Design the main lever of a standing lift. It turns on a 10 mm pin at its front end and carries a chest console on another, 415 mm behind. At both ends it sits between steel plates 43 mm apart. It swings through 58° a few dozen times a day, without greasing.

Measured along the bar from the front pin, a bracket hangs under it on two M8 screws at 137 and 234 mm, and its top face lies 10 mm below the pins' line. An actuator and a link work on that bracket and load the front pin with up to 4.5 kN, almost along the bar: less than 0.5 kN of it acts square to the bar. When the user falls back into his belt, the rear pin gets 550 N square to the bar.

A second bar moves above this one, and the space between them closes to 16 mm. Mass matters, as the machine goes up a van ramp. 500 a year.

A straight bar with two bearings and two screws needs nothing more than sawn flat stock. I take 40 × 20 mm in 6061-T6, 439 mm long, so that 12 mm remains beyond each pin. It weighs 0.91 kg, against 2.65 kg in steel.

The bending peak is at the rear bracket screw: 550 N × 181 mm = 100 N·m. With the screw's hole and countersink taken off, the section keeps about 1,860 mm³, so it sees some 54 MPa. The front screw's section gets less, at most 500 N × 137 mm = 69 N·m. A solid bar also lets the screws clamp without crushing a wall.

At each end a 12 mm hole is reamed through for two flanged PTFE-lined bushes, which need no grease. Their 1 mm flanges bring 40 mm up to 42, which leaves 1 mm of play between the plates. Under 4.5 kN, two bushes 9 mm long see 25 MPa.

The M8 heads are countersunk flush, so they take nothing from the narrow space above. With the second bar's pins 22 mm ahead of this bar's and 40 mm above them, that space closes to 16 mm under power, 9 mm short of the 25 mm that ISO 13854 asks for a finger. So I ask the designer of the steel plates to set the second bar's pins 10 mm further forward and 1 mm higher at both ends, and to carry the front plates' edge 10 mm forward round the pin. The bars swing from 9° to 67° above level. Square to them, the pins' lines then lie 32 × sin 9° + 41 × cos 9° = 45.5 mm apart at the bottom, 32 × sin 67° + 41 × cos 67° = 45.5 mm at the top, and more in between. Less half of each 20 mm bar, at least 25.5 mm stays open, and this bar keeps its shape. A jig keeps the two bearing holes parallel.

The part in CadQuery (millimetres):

```python
"""Lower bar."""

import cadquery as cq

CLEAR = {3: 3.4, 4: 4.5, 5: 5.5, 6: 6.6, 8: 9.0, 10: 11.0}
BUSH_D = 12
BAR_L = 415
BAR_W = 40
BAR_H = 20
BAR_END = 12
BAR_R = 2
CRADLE_SCREWS = (137, 234)

pivots = (
    cq.Workplane("XZ")
    .pushPoints([(0, 0), (BAR_L, 0)])
    .circle(BUSH_D / 2)
    .extrude(BAR_W, both=True)
)

bar = (
    cq.Workplane("XY", origin=(-BAR_END, 0, 0))
    .box(BAR_L + 2 * BAR_END, BAR_W, BAR_H, centered=(False, True, True))
    .edges("|X")
    .fillet(BAR_R)
    .cut(pivots)
    .faces(">Z")
    .workplane(origin=(0, 0, BAR_H / 2))
    .pushPoints([(x, 0) for x in CRADLE_SCREWS])
    .cskHole(CLEAR[8], 18, 90, depth=BAR_H + 1)
)

result = bar
```
